- A tray that holds five lab plates in exact places on a pipetting machine's deck. Users fill it on the bench and lift it in by hand.
- Datum: midway between two deck pins, 6 mm across, 6 mm high and 384 mm apart front to back.
- Plates: 127.76 x 85.48 mm (±0.25), long side across, in nests centred at 0, ±96 and ±192 mm. Fingers or a gripper take them by their long sides.
- Each place has a bought sprung pin, 3 mm across, that pushes the plate into the front left corner, 0.32 mm left and 0.36 mm ahead of the nest's centre. The plate's corner, of radius 3.2 mm, presses the pin 0.5 mm aside. The pin's sleeve, 6 mm across and 7 mm long, is pressed in below the plate.
- Two bow handles, M4 threads 88 mm apart in their feet.
- Room: trays stand every 135 mm; a gutter begins 270 mm ahead of the datum.
- Load: eight tips pressed into one rack, 8 x 20 = 160 N down.
- Spills, UV, 70% ethanol, 15 to 30 °C.
- Six in each machine, 900 a year.

Five plates must sit repeatably, yet drop in easily. The carrier is milled from aluminium 6061-T6, first from above, then from below, and anodised. It measures 134 x 530 x 15 mm, which leaves 1 mm between neighbours.

- **Nests:** 128.4 x 86.2 mm and 5 mm deep. The largest plate still has 0.39 mm of play, and the sprung pin takes it up. A 1 mm lead-in at 45° guides the plate.
- **Corners:** 6.4 mm reliefs keep the cutter's radius off the plate's corners and let the 6 mm sleeve in.
- **Finger gap:** a 50 mm channel along the whole length opens the nests' long sides.
- **Thickness:** 5 mm of nest and 7 mm of sleeve leave 3 mm below, or 2.4 mm under the bore's narrower end.
- **Deck pins:** a 6.1 mm hole and a slot along the line of the pins, so a small error in their spacing does not jam. Both are blind, so spills do not run through, and have 1.5 mm lead-ins.
- **Handles:** screwed from below, the heads in seats 5 mm deep so the carrier lies flat.

CAD program (FreeCAD, mm):

```python
"""Carrier."""

import math

import FreeCAD as App
import Part
from FreeCAD import Vector


def pair(half, middle=0):
    return [middle - half, middle + half]


CARRIER_W = 134
CARRIER_L = 530
CARRIER_H = 15
NEST_PITCH = 96
PIN_D = 6
PIN_Y = 192
PIN_PLAY = 0.1
PIN_SLOT = 3
PIN_DEEP = 7.5
PIN_LEAD = 1.5
BOW_W = 88
BOWS = [Vector(0, y, CARRIER_H) for y in pair(CARRIER_L / 2 - 8)]
BOW_SCREWS = [Vector(x, 0, -10) for x in pair(BOW_W / 2)]
NEST, NEST_DEEP, NEST_LEAD, NEST_RELIEF, GRIP_GAP = (128.4, 86.2), 5, 1, 6.4, 50  # SBS nest
SBS = (127.76, 85.48)
SBS_R = 3.2
NESTS = [Vector(0, NEST_PITCH * k, CARRIER_H - NEST_DEEP) for k in range(-2, 3)]
DATUM, THRUST_D, THRUST_BODY, THRUST_SET = Vector((SBS[0] - NEST[0]) / 2, (SBS[1] - NEST[1]) / 2, 0), 3, (6, 7), -0.5
THRUST_WAY = Vector(math.cos(math.radians(60)), math.sin(math.radians(60)), 0)
THRUST_AT = DATUM + Vector(SBS[0] / 2 - SBS_R, SBS[1] / 2 - SBS_R, 0) + THRUST_WAY * (SBS_R + THRUST_D / 2)


def rectangle(w, l, z):
    x, y = w / 2, l / 2
    return Part.makePolygon([Vector(-x, -y, z), Vector(x, -y, z), Vector(x, y, z), Vector(-x, y, z), Vector(-x, -y, z)])


def pin_slot(r, z):
    """Outline of the pin slot, along y, with ends of radius r."""
    low, high = pair(PIN_SLOT / 2, PIN_Y)
    return Part.Wire([
        Part.LineSegment(Vector(r, low, z), Vector(r, high, z)).toShape(),
        Part.Arc(Vector(r, high, z), Vector(0, high + r, z), Vector(-r, high, z)).toShape(),
        Part.LineSegment(Vector(-r, high, z), Vector(-r, low, z)).toShape(),
        Part.Arc(Vector(-r, low, z), Vector(0, low - r, z), Vector(r, low, z)).toShape(),
    ])


corner = THRUST_AT + THRUST_WAY * THRUST_SET

carrier = Part.makeBox(CARRIER_W, CARRIER_L, CARRIER_H, Vector(-CARRIER_W / 2, -CARRIER_L / 2, 0))
carrier = carrier.makeFillet(3, [e for e in carrier.Edges if e.BoundBox.ZLength > 1])

# a blind hole and slot for the deck's pins, with lead-ins
pin_r = (PIN_D + PIN_PLAY) / 2
pin_at = Vector(0, -PIN_Y, 0)
carrier = carrier.cut(Part.makeCylinder(pin_r, PIN_DEEP, pin_at))
carrier = carrier.cut(Part.makeCone(pin_r + PIN_LEAD, pin_r, PIN_LEAD, pin_at))
carrier = carrier.cut(Part.Face(pin_slot(pin_r, 0)).extrude(Vector(0, 0, PIN_DEEP)))
carrier = carrier.cut(Part.makeLoft([pin_slot(pin_r + PIN_LEAD, 0), pin_slot(pin_r, PIN_LEAD)], True, True))

# SBS nests, relieved at the corners, open to a gripper
nest = Part.makeBox(NEST[0], NEST[1], NEST_DEEP, Vector(-NEST[0] / 2, -NEST[1] / 2, 0))
reliefs = []
for y in pair(corner.y):
    relief = Part.makeCylinder(NEST_RELIEF / 2, NEST_DEEP, Vector(-corner.x, y, 0))
    reliefs += [relief, relief.rotated(Vector(0, 0, 0), Vector(0, 0, 1), 180)]
nest = nest.multiFuse(reliefs).removeSplitter()
# the corners of the lead-in fall within the reliefs
lead = Part.makeLoft([
    rectangle(NEST[0], NEST[1], NEST_DEEP - NEST_LEAD),
    rectangle(NEST[0] + 2 * NEST_LEAD, NEST[1] + 2 * NEST_LEAD, NEST_DEEP),
], True, True)

carrier = carrier.cut(Part.makeBox(GRIP_GAP, CARRIER_L, NEST_DEEP, Vector(-GRIP_GAP / 2, -CARRIER_L / 2, CARRIER_H - NEST_DEEP)))
for place in NESTS:
    carrier = carrier.cut(nest.translated(place))
    carrier = carrier.cut(lead.translated(place))
    for d, depth in (THRUST_BODY, (THRUST_BODY[0] - 0.2, THRUST_BODY[1] + 0.6)):
        carrier = carrier.cut(Part.makeCylinder(d / 2, depth, place + corner, Vector(0, 0, -1)))

for bow in BOWS:
    for screw in BOW_SCREWS:
        carrier = carrier.cut(Part.makeCylinder(4.5 / 2, CARRIER_H, bow + screw))
        carrier = carrier.cut(Part.makeCylinder(8 / 2, CARRIER_H, bow + screw, Vector(0, 0, -1)))

result = carrier.removeSplitter()
Part.show(result)
```
